Behind the chamber of a benchtop coater stands a hinge post, 20 mm in diameter with an M16 thread below its shoulder, and someone who leans on the open lid loads it with 33 N m at the height of the roof. The shoulder has to be carried 10 mm above the roof, which is 1.5 mm painted sheet with a 16.5 mm hole for the thread; a nut below draws post, roof and an 8 mm steel stay together. From the post's axis it is 41 mm to the edge of the chamber plate and 62 to the rear of the cabinet, the place is in plain view and is wiped with alcohol, and 200 parts a year are needed.

The post's own shoulder is too narrow to stand on sheet. When the lid is pushed, the post leans on the edge of its shoulder, 10 mm from the axis, with up to 33/0.010 = 3.3 kN. On the roof itself that edge would crush the paint and dig in. A foot 50 mm across takes the edge on solid steel and spreads its load over the sheet. It still leaves 16 mm to the chamber plate for a cloth.

The 10 mm thickness is the height asked for, and makes the foot stiff enough to spread the load beyond the shoulder.

The bore is 16.2 mm, so the foot centres itself on the thread with 0.1 mm of play all round. I turn it from 304 bar and passivate it, as bare stainless has no paint to wear off with wiping. The upper edges have 0.5 mm chamfers.

CAD program (build123d, mm):

```python
"""Post foot."""

from build123d import *

POST_FOOT_D, POST_FOOT_T = 50, 10
POST_THREAD = 16
EDGE = 0.5
CUT = Mode.SUBTRACT


def drum(d, z0, z1, mode=Mode.ADD):
    with Locations((0, 0, (z0 + z1) / 2)):
        Cylinder(d / 2, abs(z1 - z0), mode=mode)


def bore(d, z0, z1):
    drum(d, z0, z1, CUT)


with BuildPart() as foot:
    drum(POST_FOOT_D, 0, POST_FOOT_T)
    bore(POST_THREAD + 0.2, 0, POST_FOOT_T)
    chamfer(foot.edges().group_by(Axis.Z)[-1], EDGE)

result = foot.part
```
